This part carries the whole of a fanless 95 W processor cooler. Take the centre of its top face as datum.

- Above: aluminium fins on a field 94 x 94 mm, except at the corners.
- Below: a copper block 60 x 60 mm, centred, which presses on a processor lid 32 x 32 mm.
- Both need full-face joints that conduct heat, made below 200 °C.
- Four screws with 4 mm shoulders slide and turn through it at (±37.5, ±37.5) mm. Their posts may be 0.15 mm out of place.
- On each screw an 8 mm washer pushes down on the top, and a 7 mm clip stops against the underside.

The screws together push down with up to 222 N. Room is 95 x 95 mm, a fixed limit, and 3.3 mm in height. Dry indoor air. We need 50,000 a year.

The part must conduct heat sideways, stay flat under four corner loads and accept a joint on both faces. Aluminium 1050-H14 conducts well and is light. Solder suits the temperature limit but does not wet aluminium, so the plate is nickel-plated.

At 50,000 a year it is pierced and blanked from 3 mm strip, with 3 mm corner radii. Two screws bend it about the lid's edge: 111 N × 21.5 mm/(95 × 3²/6 mm³) = 17 MPa, even without help from the copper. That is far below yield.

The holes are 4.5 mm. The 0.25 mm of play round the shoulder covers the posts' 0.15 mm, and the 7 mm clip still cannot pass. Each hole's edge is 7.75 mm from the side of the plate, ample for piercing.

Blanking rounds one edge by about 0.4 mm. That side goes up: the fin field stops 0.5 mm short of the edge, so the fins still stand on flat metal.

The model, in FreeCAD:

```python
"""Base. The origin is the centre of the underside, 3 mm below the brief's datum; z points up, to the fins."""

import FreeCAD as App
import Part
from FreeCAD import Vector

BASE_W, BASE_T, BASE_R = 95, 3, 3
DIE_ROLL = 0.4                        # the rounded upper edge of the blank
SCREW_SPAN = 75                       # LGA115x cooler pattern
HOLE_D = 4.5                          # play for screw posts out of place

base = Part.makeBox(BASE_W, BASE_W, BASE_T, Vector(-BASE_W / 2, -BASE_W / 2, 0))
corners = [e for e in base.Edges if abs(e.Vertexes[0].Z - e.Vertexes[-1].Z) > 1e-6]
base = base.makeFillet(BASE_R, corners)

rim = [e for e in base.Edges if all(abs(v.Z - BASE_T) < 1e-6 for v in e.Vertexes)]
base = base.makeFillet(DIE_ROLL, rim)

holes = [
    Part.makeCylinder(HOLE_D / 2, BASE_T + 2, Vector(x, y, -1))
    for x in (-SCREW_SPAN / 2, SCREW_SPAN / 2)
    for y in (-SCREW_SPAN / 2, SCREW_SPAN / 2)
]

result = base.cut(holes)
Part.show(result)
```
